The rotor of a small outrunner needs a top that joins its magnet ring to its shaft and carries the propeller. Volume: 8,000 a year. Heights are above the arm, on the shaft's axis.

The shaft has a seat of 5.03 mm from 14.6 to 17.3 mm, partly knurled, with a 7 mm collar under it. The propeller sits at 17.3 mm and is clamped by a nut on the M5 stud above; it must not slip.

The steel ring is 25.60 mm inside and 27.6 mm outside, with its upper edge at 12.8 mm. Inside it stand 14 magnets, 4.2 mm wide, with their tops at 11.9 mm, evenly spaced.

The fixed coils reach up to 13.15 mm, out to a radius of 10.15 mm, and need cooling air. The stator core that carries them is 22 mm across, with its top at 11.9 mm. Peak torque is 0.19 N m, at speeds of 30,000 rpm.

At 30,000 rpm the bell must run true, so bore and ring seat are turned in one chucking. 7075-T6 is light and strong.

The bore is 5.00 mm, a press of 0.03 mm on the shaft. The ring presses 0.04 mm tight on a skirt of 25.64 mm. Below 11.9 mm the skirt is cut into 14 lips, with gaps of 4.3 mm that space the magnets and key them to the bell.

Six spokes leave the top open for air. Each carries 190 / 12 / 6 = 2.6 N at the rim. At the hub, 2.5 mm wide and 2 mm thick, that bends it with roughly 10 MPa. Their undersides clear the coils by 0.9 mm.

The propeller seat is 10.8 mm across, with crossed grooves 0.25 mm deep that bite into the propeller under the nut. The spokes' upper edges are bevelled.

The part in FreeCAD (millimetres):

```python
"""Bell top."""

import math
import FreeCAD as App
import Part
from FreeCAD import Vector

LEAD_IN = 0.3
STATOR_H, STATOR_Z = 6, 5.9
POLES = 14
MAGNET_W = 4.2  # two kinds in turn: seven with north toward the stator, seven with south
BELL_D = 27.6
RING_Z, RING_H, RING_WALL = 5.7, 7.1, 1
RING_TOP = RING_Z + RING_H
RING_ID = BELL_D - 2 * RING_WALL
SKIRT_D = RING_ID + 0.04  # the ring is pressed on, which centres it; the aluminium inside it grips harder as the motor warms
SKIRT_Z = 10.4  # its 14 lips space the magnets and key them to the bell
MAGNET_SEAT_W = MAGNET_W + 0.1
RIM_ID, RIM_TOP, RIM_CHAMFER = 23.4, 14, 0.4
SPOKES = 6
SPOKE_W = (2.5, 1.9)  # at the hub and at the rim
SPOKE_TOP = (16.6, 14.9)
SPOKE_CHAMFER = 0.35
WINDOW_R = 1.05
HUB_D, HUB_Z, SEAT_Z = 10.8, 14.6, 17.3
DISH = ((6.5, HUB_Z), (RIM_ID / 2, 13.8))  # the bell's underside clears the coils by 0.9
KNURL_PITCH, KNURL_DEPTH, KNURL_LINES = 1.2, 0.25, 8
STUD_D = 5


def outline(corners):
    """A closed wire through corners."""
    return Part.makePolygon(corners + corners[:1])


def turned(point, angle):
    return App.Rotation(Vector(0, 0, 1), angle).multVec(point)


def around(shape, count):
    """Copies of a shape, evenly spaced about z."""
    return [shape.rotated(Vector(0, 0, 0), Vector(0, 0, 1), i * 360 / count) for i in range(count)]


def section(points):
    """A half section (radius, height) to revolve about z."""
    return Part.Face(outline([Vector(r, 0, z) for r, z in points]))


def spoke_half_width(radius):
    return (SPOKE_W[0] + (SPOKE_W[1] - SPOKE_W[0]) * (radius - HUB_D / 2) / (BELL_D / 2 - HUB_D / 2)) / 2


def spoke_height(radius):
    return SPOKE_TOP[0] + (SPOKE_TOP[1] - SPOKE_TOP[0]) * (radius - HUB_D / 2) / (BELL_D / 2 - HUB_D / 2)


def between_spokes(outer_d, z, round_outer):
    """The opening from the spoke along x to the next, from the hub out to a diameter, upward from z."""
    flank = [Vector(r, spoke_half_width(r), z) for r in (HUB_D / 4, BELL_D)]
    other = [turned(Vector(p.x, -p.y, z), 360 / SPOKES) for p in reversed(flank)]
    sector = Part.Face(outline(flank + other)).extrude(Vector(0, 0, SEAT_Z))
    opening = sector.common(Part.makeCylinder(outer_d / 2, SEAT_Z, Vector(0, 0, z)))
    opening = opening.cut(Part.makeCylinder(HUB_D / 2, SEAT_Z, Vector(0, 0, z)))
    corners = [
        e for e in opening.Edges
        if e.BoundBox.ZLength > SEAT_Z / 2 and (round_outer or math.hypot(e.CenterOfMass.x, e.CenterOfMass.y) < HUB_D)
    ]
    return opening.makeFillet(WINDOW_R, corners)


def spoke_bevel(side):
    """The wedge that comes off one upper edge of the spoke along x."""
    ends = []
    for r in (HUB_D / 2 + WINDOW_R, BELL_D / 2):
        y, z = spoke_half_width(r), spoke_height(r)
        corners = [(y + 0.1, z - SPOKE_CHAMFER - 0.1), (y + 0.1, z + 0.1), (y - SPOKE_CHAMFER - 0.1, z + 0.1)]
        ends.append(outline([Vector(r, side * u, v) for u, v in corners]))
    return Part.makeLoft(ends, True, True)


rim, skirt, hub, bore = BELL_D / 2, SKIRT_D / 2, HUB_D / 2, STUD_D / 2
bell = section([
    (bore + LEAD_IN, HUB_Z), *DISH, (RIM_ID / 2, SKIRT_Z), (skirt - LEAD_IN / 2, SKIRT_Z), (skirt, SKIRT_Z + LEAD_IN), (skirt, RING_TOP), (rim, RING_TOP),
    (rim, RIM_TOP - RIM_CHAMFER), (rim - RIM_CHAMFER, RIM_TOP), (rim - RIM_CHAMFER, spoke_height(rim - RIM_CHAMFER)), (hub, SPOKE_TOP[0]), (hub, SEAT_Z), (bore, SEAT_Z), (bore, HUB_Z + LEAD_IN),
]).revolve(Vector(0, 0, 0), Vector(0, 0, 1), 360)

bell = bell.cut(around(between_spokes(RIM_ID, SKIRT_Z, True), SPOKES))
bell = bell.cut(around(between_spokes(BELL_D + 4, RIM_TOP, False), SPOKES))
bell = bell.removeSplitter()

for side in (1, -1):
    bell = bell.cut(around(spoke_bevel(side), SPOKES))

magnet_seat = Part.makeBox(4, MAGNET_SEAT_W, STATOR_Z + STATOR_H - SKIRT_Z, Vector(skirt - 2, -MAGNET_SEAT_W / 2, SKIRT_Z))
bell = bell.cut(around(magnet_seat, POLES))

grooves = []
for i in range(KNURL_LINES):
    x = (i - (KNURL_LINES - 1) / 2) * KNURL_PITCH
    diamond = outline([
        Vector(x - KNURL_DEPTH, -HUB_D, SEAT_Z),
        Vector(x, -HUB_D, SEAT_Z - KNURL_DEPTH),
        Vector(x + KNURL_DEPTH, -HUB_D, SEAT_Z),
        Vector(x, -HUB_D, SEAT_Z + KNURL_DEPTH),
    ])
    grooves.append(Part.Face(diamond).extrude(Vector(0, 2 * HUB_D, 0)))
for angle in (0, 90):  # the cross-cut seat grips the propeller
    bell = bell.cut([g.rotated(Vector(0, 0, 0), Vector(0, 0, 1), angle) for g in grooves])

result = bell
Part.show(result)
```
